A heater bank is bolted to the chamber's thin side wall from inside, and the wall alone can't keep its gasket tight. Design the part outside the wall that takes the bolts.

Datum is the bank's centre on the wall's outer face. Six heater legs of 16 mm pass through at 0 and ±35 across, ±40 up. Six M6 bolts come from inside at ±35 across and 0 and ±62 up; their ends reach 8 mm past the wall. Between heater and wall lies a graphite loop, 98 wide, 140 high and 4 broad, with an area of 1,785 mm². It needs 15 MPa to seal.

The 1 mm wall is 304 and runs at 230 °C. Outside is 40 mm of soft insulation, which may be pressed to 30. There is no room for a spanner there. Two banks per oven, 800 parts a year.

Sealing takes 15 MPa × 1,785 mm² = 27 kN, so each bolt pulls with 4.5 kN. The wall would dish between the bolts; a stiff plate has to hold it flat and also be the nut, since no spanner gets behind.

I use 8 mm of 304, which welds to the wall and grows with it. The full 8 mm of bolt engages in the thread, and the insulation keeps 32 mm.

The plate is 116 x 148 mm, so it backs the whole loop with 9 mm to spare at the sides and 4 mm at top and bottom. Leg holes are 17 mm, which leaves 0.5 mm round each leg. Between a leg hole and the nearest thread there are 10.5 mm of metal.

It is laser cut, tapped M6 in six places and tumbled. Corners have a radius of 6, and the edges are free for stitch welds.

The model, in OpenSCAD:

```openscad
// Backing plate. Stitched on outside the wall, which it keeps flat under the heater's gasket; it is tapped for the six bolts.
//
// The bank's centre is at x = -150, z = 0; the wall's outer face is y = 0, and the plate lies toward +y.

$fn = 96;

RING_D = 16;
RING_X = [-115, -150, -185];
RING_LEG = 40;
HEATER_SCREW_X = [-115, -185];
HEATER_SCREW_Z = 62;
HEATER_PLATE = [-208, -74, -92, 74];
HEATER_T = 8;
BANK_LEGS = [for (x = RING_X, v = [-RING_LEG, RING_LEG]) [x, v]];
HEATER_BOLTS = [for (x = HEATER_SCREW_X, v = [-HEATER_SCREW_Z, 0, HEATER_SCREW_Z]) [x, v]];

function corners(u0, v0, u1, v1) = [[u0, v0], [u1, v0], [u1, v1], [u0, v1]];

// The outline of a flat, with its corners rounded by r.
module plate(outline, r) {
    offset(r = r)
        offset(delta = -r)
            polygon(outline);
}

module holes(d, points) {
    for (p = points)
        translate(p)
            circle(d = d);
}

translate([0, HEATER_T, 0])
    rotate([90, 0, 0])
        linear_extrude(height = HEATER_T)
            difference() {
                plate(corners(HEATER_PLATE[0], HEATER_PLATE[1], HEATER_PLATE[2], HEATER_PLATE[3]), 6);
                holes(RING_D + 1, BANK_LEGS);
                holes(6, HEATER_BOLTS);
            }
```
